Two of these go into each robot, 20,000 a year, as the middle reduction of a greased gearmotor. The gear turns freely on a 2 mm steel rod between two shaft faces, at heights -1.45 and 5.6 mm, the lower one 5.2 mm across. Both its partners are nylon, of module 0.5, on one parallel axis 11.2 mm away: a 9-tooth pinion (shift 0.4, heights -3 to 3.15) drives it, and it drives a 30-tooth gear (shift -0.2, heights 3.3 to 5.1), at up to 424 rpm and with 26 mN·m when the wheel is stalled.

With module 0.5, centres of 11.2 mm suit 45 teeth in all, set 0.05 mm close to offset the play in the bores. The 9-tooth driver therefore needs a 36-tooth wheel, and the 30-tooth gear needs a 15-tooth step. That gives 4:1 in and 2:1 out. The profile shifts are -0.4 and +0.2, opposite to those of the partners, so the centres stay the same.

The gear is moulded in one piece from acetal, which runs well on steel and against nylon. At stall the step pushes with 26/3.75 = 6.9 N over 1.8 mm of face, or about 24 MPa at the tooth root.

The wheel is 2.5 mm thick and the step reaches up to 5.45, so 0.15 mm of end play is left at each shaft face. The bore is 2.15 mm with a lead-in.

The gate's pip sits in a dimple 5 mm from the axis, outside the lower shaft face, so it cannot scrape.

The model, in FreeCAD:

```python
"""Idler gear. Turns freely on the axle rod, between the two half shafts."""

import math
import FreeCAD as App
import Part
from FreeCAD import Vector

RUN = 0.15
PIN_D = 2
BORE_LEAD = 0.3
GATE_D, GATE_R, DIMPLE = 0.8, 5, (2, 0.4)  # pin gate on a gear's web, and the dimple that it breaks off in
MODULE, PRESSURE, BACKLASH = 0.5, math.radians(20), 0.1
WHEEL_1 = 36
STEP = 15
PINION_SHIFT = 0.4
STEP_SHIFT = 0.2
IDLER_Z = (-1.3, 1.2, 5.45)


def polar(radius, degrees, z):
    return Vector(radius * math.cos(math.radians(degrees)), radius * math.sin(math.radians(degrees)), z)


def half_tooth(teeth, shift, radius):
    """Half the angle that an involute tooth takes up at that radius, in radians."""
    involute = lambda a: math.tan(a) - a
    base = MODULE * teeth / 2 * math.cos(PRESSURE)
    thick = MODULE * (math.pi / 2 + 2 * shift * math.tan(PRESSURE)) - BACKLASH / 2
    return thick / (MODULE * teeth) + involute(PRESSURE) - involute(math.acos(min(base / radius, 1)))


def gear(teeth, shift, z, tip=None, turn=0):
    """An involute spur gear's section at height z, with a tooth at the angle turn."""
    pitch = MODULE * teeth / 2
    root, tip = pitch + MODULE * (shift - 1.25), tip or pitch + MODULE * (shift + 1)
    foot = root + 0.2 * MODULE  # the rounded root ends here
    start = max(foot, pitch * math.cos(PRESSURE))
    radii = [start + (tip - start) * f for f in (0, 0.4, 1)]
    half = [math.degrees(half_tooth(teeth, shift, r)) for r in radii]
    edges = []
    for k in range(teeth):
        at = turn + k * 360 / teeth
        rising = [polar(r, at - a, z) for r, a in zip(radii, half)]
        falling = [polar(r, at + a, z) for r, a in zip(radii, half)][::-1]
        if start > foot:
            edges.append(Part.LineSegment(polar(foot, at - half[0], z), rising[0]))
        edges.append(Part.Arc(*rising))
        edges.append(Part.LineSegment(rising[-1], falling[0]))
        edges.append(Part.Arc(*falling))
        if start > foot:
            edges.append(Part.LineSegment(falling[-1], polar(foot, at + half[0], z)))
        edges.append(Part.Arc(polar(foot, at + half[0], z), polar(root, at + 180 / teeth, z),
                              polar(foot, at + 360 / teeth - half[0], z)))
    return Part.Face(Part.Wire([e.toShape() for e in edges]))


def running_bore(bottom, top):
    """The bore of a gear that turns on a 2 mm pin, with a lead-in at its lower end."""
    r = (PIN_D + RUN) / 2
    lead = Part.makeCone(r + BORE_LEAD, r, BORE_LEAD, Vector(0, 0, bottom))
    return lead.fuse(Part.makeCylinder(r, top - bottom - BORE_LEAD, Vector(0, 0, bottom + BORE_LEAD)))


def gate_dimple(face):
    """A dimple in the underside of a web, round the pip that the pin gate leaves below the face."""
    r, deep = DIMPLE[0] / 2, DIMPLE[1]
    dimple = Part.makeCone(r + deep / 2, r, deep, Vector(GATE_R, 0, face))
    return dimple.cut(Part.makeCylinder(GATE_D / 2, deep - 0.1, Vector(GATE_R, 0, face + 0.1)))


bottom, step, top = IDLER_Z
idler = gear(WHEEL_1, -PINION_SHIFT, bottom).extrude(Vector(0, 0, step - bottom))
idler = idler.fuse(gear(STEP, STEP_SHIFT, step).extrude(Vector(0, 0, top - step))).removeSplitter()
idler = idler.cut(running_bore(bottom, top))
idler = idler.cut(gate_dimple(bottom))

result = idler
Part.show(result)
```
